Design the carriage that joins a robot's head to the guides inside its crossbeam, past a fixed cover strip. Seen from the front, x is right and y up from the carriage's centre; z is forward from the beam's web. Four guide blocks offer their faces at z 26, centred at x ±23, y ±29, each with M3 holes on a 20 mm square. A belt clamp takes M3 screws at x 12 and -2, y -2.7. The strip fills y ±42 from z 37.5 to 40. The beam's flanges begin at y ±47.5 up to z 35, at y ±49 from z 37, and end at z 39. The head bolts on at z 50 with M4 at (-31, 49), (31, 49), (0, -49) and (31, -49). Travel is 400 mm between bumper faces 492 mm apart, which meet the carriage around z 31. Running into them gives 1.2 kN, with the head's mass centre 70 mm ahead of its mounting face. Yearly need: 50.

The strip leaves only a narrow slot above and below, so the carriage is a plate behind it with two arms reaching out. One piece milled from 6061-T6 keeps the head's face parallel to the guides.

The plate is 92 mm square, which is what 400 mm of travel leaves between the bumpers, and 8 mm thick. Screw heads sink 3 mm, so nothing touches the strip 3.5 mm ahead. Each arm is 3 mm thick and 72 mm long, 1 mm clear of the strip and at least 1.5 mm clear of the flange. Outside, it turns into a 7 mm flange for the M4 threads, undercut from the side.

Running into a bumper twists the head with 1.2 kN x 70 mm = 84 N m. The upper left bolt stands alone on its side and takes the most, about 1.2 kN. At 4.5 mm from the arm's middle, spread over some 30 mm, that bends the arm with 120 MPa and pulls it with 13 MPa. Together this is about 133 MPa, just under half the yield strength of 276 MPa.

The part in CadQuery (millimetres):

```python
"""X carriage. Runs behind the strip; its two arms reach out through the slots above and below it.
Here x points left and y down, seen from the front; z is forward from the beam's web."""

from math import pi
import cadquery as cq


def both(size):
    return (-size, size)


CLEARANCE = {2: 2.4, 2.5: 2.9, 3: 3.4, 4: 4.5, 5: 5.5, 6: 6.6, 8: 9}
COUNTERBORE = {2: 4.2, 2.5: 5, 3: 6, 4: 8, 5: 9.5, 6: 11}
MGN12 = {"holes_x": both(10), "holes_y": both(10)}
LONG = {"pitch": 3, "cord": 0.38, "teeth": 20, "lift": 26, "motor_x": -238, "idler_x": 228}
CLAMP_JAW = 4
CLAMP_OFFSET = (LONG["motor_x"] + LONG["idler_x"]) / 2
BEAM_H = 112
X_RAIL_Y = 29
X_BLOCK_X = 23
X_CARRIAGE, X_CARRIAGE_T, X_ARM_W, X_ARM_Y, X_FACE, X_FLANGE = 92, 8, 72, 43, 50, 7
HEAD_BOLTS = [(-31, 49), (31, 49), (0, -49), (31, -49)]  # right of the head's middle, above the beam's


def block_holes(guide, centres):
    return [(cx + x, cy + y) for cx, cy in centres for x in guide["holes_x"] for y in guide["holes_y"]]


def tip_radius(belt):
    return belt["teeth"] * belt["pitch"] / (2 * pi) - belt["cord"]


def clamp_screws(drive, x):
    y = tip_radius(drive) - CLAMP_JAW - 2.5
    return [(x - 7, y), (x + 7, y)]


X_BLOCKS = [(x, y) for x in both(X_BLOCK_X) for y in both(X_RAIL_Y)]

top = LONG["lift"] + X_CARRIAGE_T
edge = X_CARRIAGE / 2
tip = BEAM_H / 2 - 1

plate = cq.Workplane("XY", origin=(0, 0, LONG["lift"])).rect(X_CARRIAGE, X_CARRIAGE).extrude(X_CARRIAGE_T)

arm = (
    cq.Workplane("YZ")
    .polyline([
        (X_ARM_Y, top),
        (edge, top),
        (edge, X_FACE - X_FLANGE),
        (tip, X_FACE - X_FLANGE),
        (tip, X_FACE),
        (X_ARM_Y, X_FACE),
    ])
    .close()
    .extrude(X_ARM_W / 2, both=True)
)

carriage = (
    plate.union(arm)
    .union(arm.mirror("XZ"))
    # Counterbored clearance holes for the rail blocks and the belt clamp
    .copyWorkplane(cq.Workplane("XY", origin=(0, 0, top)))
    .pushPoints(block_holes(MGN12, X_BLOCKS) + clamp_screws(LONG, CLAMP_OFFSET))
    .cboreHole(CLEARANCE[3], COUNTERBORE[3], 3, X_CARRIAGE_T)
    # M4 threads for the head, through the flanges
    .copyWorkplane(cq.Workplane("XY", origin=(0, 0, X_FACE)))
    .pushPoints([(-right, -above) for right, above in HEAD_BOLTS])
    .hole(4, X_FLANGE)
)

result = carriage
```
